Cable bundles up to 36 mm across follow a moving robot arm and must be held clear of its surfaces. This part stands on the arm and holds one bundle by a cable tie, with the bundle's middle about 50 mm from the surface. Six are used on each robot, 600 a year. Each position offers an M6 thread with a flat round it 18 mm across, often in a corner where a spanner can't swing. The thread either goes right through, in one place through a plate only 6 mm thick with free room behind it, or is blind and 11 mm deep. When the arm runs into a stop, the bundle pulls sideways with about 100 N. There is spatter and dust.

A turned post with its own M6 stud needs only the one thread that is there. The body is 12 mm in diameter and 55 mm long, and its shoulder seats inside the 18 mm flat. The stud is 9 mm long, with a 4.6 mm undercut so that the shoulder pulls down fully.

That undercut is the weak place. If it took the whole pull, 100 N at 50 mm would give 5,000 / (π × 4.6³ / 32) = 520 MPa. Mild steel would bend, so I use 42CrMo4, ordered as tempered bar, and zinc-plate it.

A 5 mm cross hole, 10 mm below the top, takes the cable tie, so the tie can't slide off. A bar through the same hole screws the post in, which solves the lack of room for a spanner and saves cutting flats.

The model, in FreeCAD:

```python
"""Tie post."""

import FreeCAD as App
import Part
from FreeCAD import Vector

X = Vector(1, 0, 0)
LEAD = 0.5  # lead-in chamfer

TIE_POST_D = 12
TIE_POST_STUD = 9
TIE_POST_SHORT = 55


def turned_step(d, start, end, chamfer=0):
    """A turned step along z, with a chamfer on both of its rims."""
    step = Part.makeCylinder(d / 2, end - start, Vector(0, 0, start))
    if chamfer:
        rims = [e for e in step.Edges if isinstance(e.Curve, Part.Circle)]
        step = step.makeChamfer(chamfer, rims)
    return step


def tie_post_blank(length):
    stud = turned_step(6, -TIE_POST_STUD, -2, LEAD)
    neck = turned_step(4.6, -2, 0)
    body = turned_step(TIE_POST_D, 0, length, LEAD)
    return body.multiFuse([neck, stud]).removeSplitter()


def tie_post_eye(length):
    """Takes the cable tie, and the bar that screws the post in."""
    return Part.makeCylinder(5 / 2, TIE_POST_D + 2, Vector(-TIE_POST_D / 2 - 1, 0, length - 10), X)


length = TIE_POST_SHORT

result = tie_post_blank(length).cut(tie_post_eye(length))
Part.show(result)
```
